On top of a laboratory pump sits an open box with 230 V wiring, a switch and a capacitor, and it needs a lid that keeps fingers out and sheds spills and 70% ethanol from wiping; 3,000 are needed a year. The box ends in an upright lip, 89 × 63 mm outside and 1.5 mm high, above a shoulder of 90.9 × 64.9 mm. Three posts end level with the lip's top and take 2.9 × 9.5 mm tapping screws in holes 9 mm deep, at (−40.5, −27.5), (40.5, 9.5) and (−10, 27.5) mm from the middle, with x to the right and y to the rear; a carrying handle passes 7.3 mm above the lip over the front edge.

Liquid must not find a straight way in, so the lid has a skirt that goes down outside the lip to the shoulder. The skirt is 92 × 66 mm outside, about 0.5 mm beyond the box on every side, so drops fall clear of the joint. Inside it has 0.2 mm of play on the lip.

The material is PC-ABS V0, as a lid over mains parts has to be flame-retardant. Injection moulding forms skirt, recesses and screw pads in one piece. The roof is 2 mm thick, with drafted sides and a rounded top edge.

At each post the lid is solid and the screw seats 1.5 mm above the post. The 9.5 mm screw then reaches 8 mm into the 9 mm hole. The sunk seats are open to the lid's edge, so they drain.

The lid rises 3.5 mm above the lip, which leaves 3.8 mm under the handle. The uneven screw pattern lets it fit only one way round.

The model, in FreeCAD:

```python
"""Box lid."""

import math

import FreeCAD as App
import Part
from FreeCAD import Vector

BOX_W = 90
BOX_L = 64
BOX_WALL = 2
BOX_LID_H, BOX_LID_SEAT, BOX_LIP = 3.5, 1.5, 1.5  # the lid's skirt goes over the lip and sheds spills
BOX_POSTS = [(-40.5, -27.5), (40.5, 9.5), (-10, 27.5)]


def rounded_rectangle(centre, width, length, radius):
    x, y, z = centre
    a, b = width / 2, length / 2
    i, j = a - radius, b - radius
    up = Vector(0, 0, 1)
    return Part.Wire([
        Part.makeLine(Vector(x - i, y - b, z), Vector(x + i, y - b, z)),
        Part.makeCircle(radius, Vector(x + i, y - j, z), up, 270, 360),
        Part.makeLine(Vector(x + a, y - j, z), Vector(x + a, y + j, z)),
        Part.makeCircle(radius, Vector(x + i, y + j, z), up, 0, 90),
        Part.makeLine(Vector(x + i, y + b, z), Vector(x - i, y + b, z)),
        Part.makeCircle(radius, Vector(x - i, y + j, z), up, 90, 180),
        Part.makeLine(Vector(x - a, y + j, z), Vector(x - a, y - j, z)),
        Part.makeCircle(radius, Vector(x - i, y - j, z), up, 180, 270),
    ])


def tapered_block(centre, width, length, radius, height, taper):
    """Rounded block on centre that narrows upwards by taper degrees a side."""
    x, y, z = centre
    inset = height * math.tan(math.radians(taper))
    bottom = rounded_rectangle(centre, width, length, radius)
    top = rounded_rectangle(
        (x, y, z + height), width - 2 * inset, length - 2 * inset, radius - inset
    )
    return Part.makeLoft([bottom, top], True, True)


def edges_at(shape, z):
    return [
        e for e in shape.Edges
        if abs(e.BoundBox.ZMin - z) < 1e-3 and abs(e.BoundBox.ZMax - z) < 1e-3
    ]


def box_lid_room():
    height = BOX_LID_H - BOX_WALL
    room = tapered_block((0, 0, 0), BOX_W - 4, BOX_L - 4, 1, height, 3)
    for x, y in BOX_POSTS:
        room = room.cut(tapered_block((x, y, 0), 12, 12, 3, height, -3))
    room = room.makeFillet(0.6, edges_at(room, height))
    lip = tapered_block((0, 0, -BOX_LIP), BOX_W - 0.6, BOX_L - 0.6, 2.7, BOX_LIP, 2)
    return room.fuse(lip).removeSplitter()


lid = tapered_block((0, 0, -BOX_LIP), BOX_W + 2, BOX_L + 2, 4, BOX_LIP + BOX_LID_H, 4)
lid = lid.makeFillet(2.5, edges_at(lid, BOX_LID_H))
for x, y in BOX_POSTS:  # sunk for the screws, and open to the edge
    lid = lid.cut(tapered_block((1.05 * x, 1.07 * y, BOX_LID_SEAT), 10, 10, 2.9, BOX_LID_H, -3))
lid = lid.cut(box_lid_room())
for x, y in BOX_POSTS:
    lid = lid.cut(Part.makeCylinder(3.3 / 2, BOX_LIP + BOX_LID_H + 2, Vector(x, y, -BOX_LIP - 1)))

result = lid.removeSplitter()
Part.show(result)
```
